One coil sits on each of a servo motor's twelve teeth, and four in series make a phase. Radii are from the shaft axis, heights from the core's end.

- EMF: about 3.2 V a phase at 1000 rpm, from eight poles of 0.32 mWb, winding factor 0.866.
- Current: 7.6 A continuous, 22 A in bursts.
- Tooth: 4 mm wide, 50 mm long, with 0.2 mm liner on each side and rounded saddles 3.2 mm high on the ends.
- Room along the tooth: radius 16.12 to 23.4 mm on the ends; the slot's steel floor is at 23 mm, lined with 0.2 mm.
- A winding needle 1.8 mm wide must still pass between this coil and the finished one on the next tooth, 30° away.
- Both ends of the wire are soldered into a board that lies from 7 to 8.6 mm behind the core.
- 240,000 a year.

The EMF sets the turns. One turn gives 4.44 × 66.7 Hz × 0.866 × 0.00032 = 0.082 V, so a phase needs about 40 turns and each coil ten.

I want the thickest copper that the needle allows. Enamelled wire of 0.9 mm is 0.94 mm outside, and seven turns at 0.96 mm pitch fill the tooth's length. The other three go on top at the outer end, where the slot is widest. Between two finished coils a lane of 2.44 mm remains for the 1.8 mm needle. With 1.0 mm wire only six turns fit in the first layer, and the fourth turn on top would close the lane to about 1.5 mm.

Winding runs outward, then back inward. Start and finish both come out at the rear, at different radii, and reach 0.8 mm through the board for soldering. The turns that cross over the first layer there rise to 6.3 mm, still under the board.

CAD program (OpenSCAD, mm):

```openscad
// Coil. x runs out along the tooth from the shaft axis; z = 0 is the middle of the core, with the rear toward -z.

$fn = 96;

SHEET_T = 0.5;
SHEETS = 100;
STACK_L = SHEETS * SHEET_T;
TOOTH_W = 4;
LINER_T = 0.2;
END_PLATE_T = 1;
END_WALL_H = 7;
WIRE_D = 0.9;
ENAMEL = 0.02;
WIRE_PITCH = 0.96;
CROSSOVER = 1.2;
LAYERS = [[16.6, 7, 1], [22, 3, -1]];  // radius of the first turn, turns, outward or inward
BOARD_T = 1.6;

// Where each straight side of a coil lies (radial, across the tooth), in the order of winding.
sides = [
    for (layer = [0 : len(LAYERS) - 1])
        let (
            first = LAYERS[layer][0],
            turns = LAYERS[layer][1],
            way = LAYERS[layer][2],
            across = TOOTH_W / 2 + LINER_T + WIRE_D / 2 + ENAMEL + layer * WIRE_PITCH
        )
        for (turn = [0 : turns - 1], hand = [1, -1])
            [first + way * turn * WIRE_PITCH, hand * across]
];
last = len(sides) - 1;

// The z at which each side begins and ends; both leads reach through the connection board.
head = STACK_L / 2 + END_PLATE_T;
lead = -(STACK_L / 2 + END_WALL_H + BOARD_T + 0.8);
climb = 2 * LAYERS[0][1];
ends = [
    lead,
    for (k = [1 : last])
        k % 2 == 1 ? head
        : k == climb ? -head - WIRE_PITCH  // the turn that climbs to the second layer passes over the first
        : k > climb ? -head - CROSSOVER    // and the turns after it pass over that one
        : -head,
    lead
];

wire_r = WIRE_D / 2 + ENAMEL;
bend_steps = $fn / 2;

// Direction, seen from above, of the bend from side k to the next.
function heading(k) =
    let (d = sides[k + 1] - sides[k]) atan2(d[1], d[0]);

// Angle of the first point of the wire's section on side k; each bend flips the section over.
function section_angle(k) =
    k == 0 ? 0 : 2 * heading(k - 1) + 180 - section_angle(k - 1);

// Section of the wire across a straight side, at height z.
function straight_ring(k, z) =
    let (start = section_angle(k), up = k % 2 == 0 ? 1 : -1)
    [for (j = [0 : $fn - 1])
        let (a = start + up * j * 360 / $fn)
        [sides[k][0] + wire_r * cos(a), sides[k][1] + wire_r * sin(a), z]];

// Sections of the wire round the half circle from side k to the next.
function bend_rings(k) =
    let (
        middle = (sides[k] + sides[k + 1]) / 2,
        bend_r = norm(sides[k + 1] - sides[k]) / 2,
        dir = heading(k),
        along = [cos(dir), sin(dir)],
        aside = [-sin(dir), cos(dir)],
        start = section_angle(k) - dir,
        up = k % 2 == 0 ? 1 : -1
    )
    [for (i = [0 : bend_steps])
        let (w = 180 * i / bend_steps)
        [for (j = [0 : $fn - 1])
            let (
                a = start + up * j * 360 / $fn,
                r = bend_r - wire_r * cos(a),
                p = middle - r * cos(w) * along + wire_r * sin(a) * aside
            )
            [p[0], p[1], ends[k + 1] + up * r * sin(w)]]];

module coil() {
    rings = [
        straight_ring(0, ends[0]),
        for (k = [0 : last - 1]) each bend_rings(k),
        straight_ring(last, ends[last + 1])
    ];
    top = (len(rings) - 1) * $fn;

    polyhedron(
        points = [for (ring = rings) each ring],
        faces = [
            [for (j = [0 : $fn - 1]) j],
            for (i = [0 : len(rings) - 2], j = [0 : $fn - 1])
                let (
                    a = i * $fn + j,
                    b = i * $fn + (j + 1) % $fn
                )
                each [[a, a + $fn, b + $fn], [a, b + $fn, b]],
            [for (j = [$fn - 1 : -1 : 0]) top + j]
        ],
        convexity = 20
    );
}

coil();
```
